The last length of a square fume duct joins two flanges that aren't parallel. You have its longer side wall.

In plan, with x and y from the middle of the casting station, which lies 2,400 mm from the table axis, and y toward that axis, the first flange's back face lies along y = 334 mm, and the wall's outer face starts there at x = 1,280 mm. It ends at the second flange, at x = 1,045, y = 723 mm; that flange's face is 3° off square to the wall. Top and bottom plates lie over the wall's edges, 264 mm apart inside. All are welded together. Hot fumes, slight suction, no other load. Ten a year.

Between the two points lie √(235.5² + 389.1²) = 455 mm. A wall cut to that length would not go in: it meets the first flange 31° off square, and the inner corner of a 3 mm sheet would run 1.6 mm into it.

Bevelling the end would cure that but needs a second operation. Instead the ends stay square and the wall is 2.5 mm short at each, 450 mm in all. Its corner then clears the flange by 0.6 mm, and the gap is closed with weld or mastic.

The height is 264 mm, so that the wall stands between the two plates and they set its position. Sheet of 3 mm S235 welds without burning through. It is a plain rectangle straight from the laser.

The part in CadQuery (millimetres):

```python
"""Long run wall.

Drawn in its own frame: the origin is the brief's point x = 1280, y = 334, at half the wall's height.
x runs along the outer face to the second flange, y into the duct, z up.
"""

import math
import cadquery as cq

STATION_R = 2400  # table axis to a station's centre line
DUCT_AT = 28  # azimuth of a duct from its station
DUCT = 270
SHEET = 3
DUCT_JOINTS = (971, 640, 1040, 1965)  # joints of the whole duct; only the last counts here: the second flange's, as a radius from the table axis
FLANGE_T = 6
TAPPED_FLANGE_T = 8
PLENUM_X = 1010
PLENUM_INLET = 320


def radial(azimuth, y=0):
    """A place on the table axis whose x points outward at that azimuth."""
    return cq.Location((0, y, 0), (0, 0, 1), azimuth - 90)


def seen_from(place, points):
    return [(place * cq.Location((x, y, 0))).toTuple()[0][:2] for x, y in points]


DUCT_INSIDE = DUCT / 2 - SHEET
LAST_JOINT_Y = PLENUM_INLET + TAPPED_FLANGE_T
RUN_START = seen_from(radial(DUCT_AT, STATION_R), [(DUCT_JOINTS[3] + FLANGE_T, side * DUCT / 2) for side in (-1, 1)])
RUN_END = [(x, LAST_JOINT_Y + FLANGE_T) for x in (PLENUM_X, PLENUM_X + DUCT)]
RUN_WALLS = [(RUN_START[0], RUN_END[0]), (RUN_END[1], RUN_START[1])]  # each wall lies to the left of its line
RUN_SHORT = 2.5  # a wall's square end keeps clear of the slanting flange


def make_long_run_wall():
    length = math.dist(*RUN_WALLS[1]) - 2 * RUN_SHORT
    return (
        cq.Workplane("XY", origin=(RUN_SHORT, 0, 0))
        .box(length, SHEET, 2 * DUCT_INSIDE, centered=(False, False, True))
    )


result = make_long_run_wall()
```
